A thumb slider on the side of a handheld phone gimbal works a small spring-centred switch inside the wall. Design the piece that the thumb touches.

Datum: the middle of the switch's face, with "out" toward the thumb.

- Switch lever: 1.5 mm square, stands 2 mm out, moves 1.5 mm each way.
- Wall: a well 15.4 x 5.4 mm with round ends, its floor 5.2 mm out. A slot 7.1 x 4.1 mm, its corners rounded to 0.5 mm, runs through the floor, long side along the travel.
- The slot must stay covered over the whole travel.
- It goes on last, from outside, and must stay on without tools.
- Dry thumb, a few newtons; 60,000 a year.

The knob must bridge 5.2 mm from the switch to the well's floor and hide a slot at both ends of its travel. It is moulded in ABS, which takes a press fit and a clean surface.

The head is 11.6 x 4.8 mm. Moved 1.5 mm, it still covers the slot's end by 0.75 mm in the middle, just covers its corners, and stays 0.4 mm short of the well's end. It floats 0.2 mm over the floor, so it doesn't scrape. Three ridges, 0.5 mm high, give the thumb hold.

A stem 3.5 mm square passes the slot with 0.3 mm on each side. In its end is a 1.6 mm square socket with four crush ribs that stand 1.4 mm apart. They grip the 1.5 mm lever in spite of moulding scatter, where a plain square socket would be loose or split. The stem stops 0.2 mm before the switch's face.

CAD program (CadQuery, mm):

```python
"""Zoom knob. x points out toward the thumb, y along the travel; the middle of the switch's face is at (11, -6.9, -10.9)."""

import math

import cadquery as cq

EDGE = 0.5
SEAM = 0.1
PANEL_PCB_Z = -9.1
ZOOM_Y = -6.9
ZOOM_FLOOR_X = 16.2
ZOOM_KNOB = (11.6, 4.8, 1.5)
ZOOM_STEM = 3.5
ZOOM_SWITCH_X, ZOOM_SWITCH, ZOOM_LEVER, ZOOM_LEVER_L = 11, (3.5, 8.4, 3.6), 1.5, 2


def oblong(length, width, radius=0):
    sketch = cq.Sketch().rect(length, width)
    return sketch.vertices().fillet(radius).reset() if radius else sketch


def station(x, y=ZOOM_Y):
    """A workplane square to x, about the zoom slider's middle."""
    return cq.Workplane("YZ", origin=(x, y, PANEL_PCB_Z - ZOOM_SWITCH[2] / 2))


def tapered(plane, size, height, taper, radius=0):
    """A rounded oblong that narrows by taper degrees a side over its height."""
    inset = abs(height) * math.tan(math.radians(taper))
    base = oblong(*size, radius)
    end = oblong(size[0] - 2 * inset, size[1] - 2 * inset, radius - inset if radius else 0)
    return plane.placeSketch(base, end.moved(cq.Location(cq.Vector(0, 0, height)))).loft()


length, width, thickness = ZOOM_KNOB
under, top = ZOOM_FLOOR_X + 2 * SEAM, ZOOM_FLOOR_X + 2 * SEAM + thickness

knob = tapered(station(under), (length, width), thickness, 5, width / 2 - SEAM)
for y in (-1.4, 0, 1.4):  # ridges for the thumb
    knob = knob.union(tapered(station(top, ZOOM_Y + y), (0.9, width - 0.8), EDGE, 20))
knob = knob.union(tapered(station(under), (ZOOM_STEM, ZOOM_STEM), ZOOM_SWITCH_X + 2 * SEAM - under, 0.5, EDGE))

# square socket with four crush ribs
ribs = (
    station(ZOOM_SWITCH_X)
    .polarArray(ZOOM_LEVER / 2 - SEAM / 2 + EDGE, 0, 360, 4)
    .circle(EDGE)
    .extrude(ZOOM_LEVER_L)
)
socket = station(ZOOM_SWITCH_X).rect(ZOOM_LEVER + SEAM, ZOOM_LEVER + SEAM).extrude(ZOOM_LEVER_L).cut(ribs)

result = knob.cut(socket)
```
